A pool robot floods when it dives, and must weigh only a few newtons in the water. This piece gives lift beside its dirt basket, one on each side; 80,000 are needed a year.

Places count from the robot's middle plane (y) and the pool floor (z).
- Displace at least 0.25 litre, and take up no water at 2.5 m depth.
- It stands on two ribs whose tops are at z 52. Ribs of the deck come down to z 160 above it.
- Outside, the hull's wall is at y 136 at z 52 and leans out by 1°.
- Toward the basket, keep to y 108 or more.
- Lengthwise it lies between two recesses of the hull, 93.9 mm apart at z 52 and 97 at z 140. It mustn't rattle.
- On the robot's left, a 4 mm cable passes along its basket side at z 145.

The lift has to come from a narrow pocket, so the piece fills it: 95 × 108 × 28 mm, or 0.28 litre, which displaces 2.7 N of water. Closed-cell foam, expanded in a shut mould, takes up no water and needs no skin or seal.

The hull's recesses come closer together toward the floor. At 95 mm long the foam is squeezed by about a millimetre at its foot and stays put without screws or glue. Ribs below and above hold its height of 108.

The cable gets a groove 4.8 mm wide and deep in the basket side, over the whole length, so it can be laid in after the float. The groove's walls lean 3°, because the mould's core forms it. The sides taper by 1° toward the hull's wall, and the edges there have a 3 mm radius.

CAD program (CadQuery, mm):

```python
"""Front float. Lies on the chassis's guide ribs, squeezed between two of its recesses. Its groove carries the display's cable past the basket.
Here x runs along the robot, y is up from the brief's z 106, and z points outward from the brief's y 108."""

from math import radians, tan
import cadquery as cq

FRAME_WALL = 3.5  # chassis
DRAFT = 1
SHUT_OFF = 3  # the lean of the groove's walls
RIM_Z = 140
DECK_Y = 141
DISPLAY_CABLE_Z = 145
DECK_SCREWS_X = (-118, -2)
FLOAT_Z = 52
FLOAT_Y = 108
FLOAT_TOP = 160
LEAD_D = 4


def slope(angle):
    return tan(radians(angle))


def wall_y(z):
    """The outer face of the chassis's side wall."""
    return DECK_Y - (RIM_Z - z) * slope(DRAFT)


def cable_groove():
    return (
        cq.Workplane("XY")
        .center(0, DISPLAY_CABLE_Z - (FLOAT_Z + FLOAT_TOP) / 2)
        .rect(DECK_SCREWS_X[1] - DECK_SCREWS_X[0], LEAD_D + 0.8)
        .extrude(LEAD_D + 0.8, taper=SHUT_OFF)
    )


length = DECK_SCREWS_X[1] - DECK_SCREWS_X[0] - 21
foam = (
    cq.Workplane("XY")
    .placeSketch(cq.Sketch().rect(length, FLOAT_TOP - FLOAT_Z).vertices().fillet(8))
    .extrude(wall_y(FLOAT_Z) - FRAME_WALL - FLOAT_Y, taper=DRAFT)
    .faces(">Z")
    .edges()
    .fillet(3)
    .cut(cable_groove())
)

result = foam
```
